- Closes an open-topped slot in a pool robot's side wall after the drive's nose has been lowered into it, and keeps grit off the shaft seals in that nose.
- Datum: shaft axis; x up; z outward from the wall's outer face.
- Slot: 28.3 mm wide round the shaft, widening upward at 1° a side. It also cuts a flange, 3 mm thick and 9.3 mm deep outward, whose top is at x 41.2.
- Nose: about 28 mm across, ending at z 4.8. It can stand up to 0.4 mm further out or in, and takes the shaft and its hub along.
- Shaft: 8 mm, 110 rpm.
- A pinion's hub, 12.8 mm across, is fitted afterwards with its face at z 7.0. It can come 0.4 mm closer.
- To the rear, a foam block starts 18.4 mm from the axis.
- The hull inside is under about 0.03 bar of suction; leaks there bypass the filter.
- Sandy, chlorinated water. 40,000 a year, one for each side of the robot.

Two openings need closing at once: the slot above the nose, and the ring of seals at its end. One acetal moulding does both. Acetal runs harmlessly if the shaft or hub touches it, and suction only pulls it against the wall.

A plate 1.6 mm thick overlaps the slot by 2 to 3 mm a side and ends 17 mm from the axis, so it stays clear of the foam. A key 1.4 mm deep enters the slot, and an upper block fills the cut in the flange. Both widen upward at the slot's 1°.

A cap over the nose ends in a 1.1 mm wall with an 8.5 mm hole, 0.25 mm clear of the shaft, which keeps coarse grit out. Its outer face is at z 6.4. The hub, 0.6 mm away, keeps the part from coming off, so it needs no screws. With the hub 0.4 mm closer, 0.2 mm is left.

The cap's inside is at z 5.3, because a nose that stands 0.4 mm further out ends at z 5.2. A cap only 4.9 mm deep, which clears the nose in its normal place, would then hold the plate 0.3 mm off the wall, and unfiltered water would be drawn in under it. The depth is taken from the end wall, since an outer face 0.4 mm further out, at z 6.8, would foul a hub that has come in to z 6.6.

The part in build123d (millimetres):

```python
"""Slot cover. Shuts the slot over the drive's nose, and caps the seals against grit; the pinion keeps it in. Built on the shaft from the wall's outer face, with +x upward."""

import math
from build123d import *

WALL = 3
DRAFT = 0.6  # degrees
WHEEL_Z = 69.5
MODULE = 2
RING_TEETH = 56
DRIVE_TEETH = 14
MOTOR_ANGLE = 25
MOTOR_Z = WHEEL_Z + MODULE * (RING_TEETH - DRIVE_TEETH) / 2 * math.sin(math.radians(MOTOR_ANGLE))
SIDE_X, TRAY_X, TRAY_R = 148.2, 157.5, 59  # outer face of the side wall, and its flange
SHAFT_D = 8
NOSE_END = 153
CRADLE_D = 28.3  # the slot in the side wall; it holds the drive's nose, and so the pinion, within 0.1 of its axis


def rect(u0, u1, v0, v1, r=0):
    return [(u0, v0, r), (u1, v0, r), (u1, v1, r), (u0, v1, r)]


def outline(corners, inset=0.0, height=0.0):
    """A closed wire through corners (u, v, radius), its sides moved inward by inset."""
    points = [Vector(c[0], c[1], height) for c in corners]
    hand = math.copysign(1, sum(a.cross(b).Z for a, b in zip(points, points[1:] + points[:1])))
    turns = []
    for k, p in enumerate(points):
        a, b = (p - points[k - 1]).normalized(), (points[(k + 1) % len(points)] - p).normalized()
        p = p + Vector(0, 0, hand).cross(a + b) * (inset / (1 + a.dot(b)))
        r = corners[k][2] if len(corners[k]) > 2 else 0
        if r:
            r = max(r - math.copysign(1, a.cross(b).Z * hand) * inset, 0.3)
            half = math.acos(a.dot(b)) / 2
            turns.append((p - a * r * math.tan(half), p + (b - a).normalized() * (r / math.cos(half) - r), p + b * r * math.tan(half)))
        else:
            turns.append((p,))
    edges = []
    for turn, following in zip(turns, turns[1:] + turns[:1]):
        if len(turn) > 1:
            edges.append(Edge.make_three_point_arc(*turn))
        if (following[0] - turn[-1]).length > 1e-6:
            edges.append(Edge.make_line(turn[-1], following[0]))
    return Wire(edges)


def taper(height, draft=DRAFT):
    return abs(height) * math.tan(math.radians(draft))


def slab(corners, start, end, draft=DRAFT, inset=0.0, on=Plane.XY):
    """A prism over corners from height start to end; it narrows toward end by the draft."""
    first = outline(corners, inset, start)
    if not draft:
        return on * Solid.extrude(Face(first), (0, 0, end - start))
    return on * Solid.make_loft([first, outline(corners, inset + taper(end - start, draft), end)], ruled=True)


def rod(u, v, d, start, end, draft=0.0, on=Plane.XY):
    """A boss or hole of diameter d at height start; it narrows toward end by the draft."""
    foot = Plane(origin=(u, v, start), x_dir=(1, 0, 0), z_dir=(0, 0, math.copysign(1, end - start)))
    if not draft:
        return on * Solid.make_cylinder(d / 2, abs(end - start), foot)
    return on * Solid.make_cone(d / 2, d / 2 - taper(end - start, draft), abs(end - start), foot)


top, half, deep = WHEEL_Z + TRAY_R - MOTOR_Z, CRADLE_D / 2 - 0.1, NOSE_END - SIDE_X + 0.5  # the nose can stand 0.4 further out
key = lambda foot: [(foot, -half - taper(foot, 1)), (top, -half - taper(top, 1)), (top, half + taper(top, 1)), (foot, half + taper(foot, 1))]
with BuildPart() as cover:
    add(slab(rect(-half - 3, top - WALL - 0.4, -half - 3, half + 3, 4), 0, 1.6))
    add([slab(key(10), 0, -1.4), slab(key(top - WALL + 0.4), 0, TRAY_X - SIDE_X)])  # the key enters the slot in the wall, and the block fills the cut in its flange
    add(rod(0, 0, CRADLE_D + 3.2, 1, deep + 1.1, DRAFT))
    add([rod(0, 0, CRADLE_D + 0.1, -2, deep, DRAFT), rod(0, 0, SHAFT_D + 0.6, 0, deep + 2, 0.5)], mode=Mode.SUBTRACT)

result = cover.part
```
